A crane-hung lifter hangs from a vertical 60 mm square bar, and this part joins the bar's rear face to the bail that the crane hook enters; 200 are needed a year. Measured from that face and from a level 30 mm below the bar's top, the hook pulls at a point 45 mm out and 108 mm up with 13 kN, straight up or leaning up to 18 degrees back over the bar, and twice that must leave no bend. The bail's two legs are 22 mm rod, 60 mm apart inside, and lie against the part's sides with their centre lines 62 mm out at 30 mm below the level and 55 mm out at 30 mm above it; a turning handle passes underneath, so nothing may hang more than 45 mm below the level, and the lifter works outdoors in the wet.

The legs stand 60 mm apart, so a 60 mm square tube fills the gap and gives each a flat side to be welded to. It also matches the bar's width and sits flush with its top.

I saw it from 60 x 60 x 6 tube in S355, 67 mm long. That carries the sides 5 mm past the legs' lowest contact point, 62 mm out.

The worst pull is the leaning one. Its lever about the joint with the bar is 45 x cos 18° + 108 x sin 18° = 76 mm, so 13 kN gives 0.99 kN m. On the tube's 19.9 cm³ that is 50 MPa, and twice the load stays far below the yield of 355 MPa.

The bar closes one end and a welded cap the other. A 5 mm hole in the middle of the underside lets hot air out during welding; facing down, it takes in no rain.

The model, in CadQuery:

```python
"""Bail block."""

import cadquery as cq

BAR = 60
BAR_R = 8
BAR_WALL = 6
BLOCK_L = 67


def box_tube(w, h, wall, r, start, end):
    """A hollow section along X."""
    section = cq.Workplane("YZ").workplane(offset=start)
    outer = section.rect(w, h).extrude(end - start).edges("|X").fillet(r)
    inner = section.rect(w - 2 * wall, h - 2 * wall).extrude(end - start).edges("|X").fillet(r - wall)
    return outer.cut(inner)


vent = cq.Workplane("XY", origin=(BLOCK_L / 2, 0, -BAR / 2)).circle(5 / 2).extrude(BAR_WALL + 1)  # vent for welding

block = box_tube(BAR, BAR, BAR_WALL, BAR_R, 0, BLOCK_L).cut(vent)

result = block
```
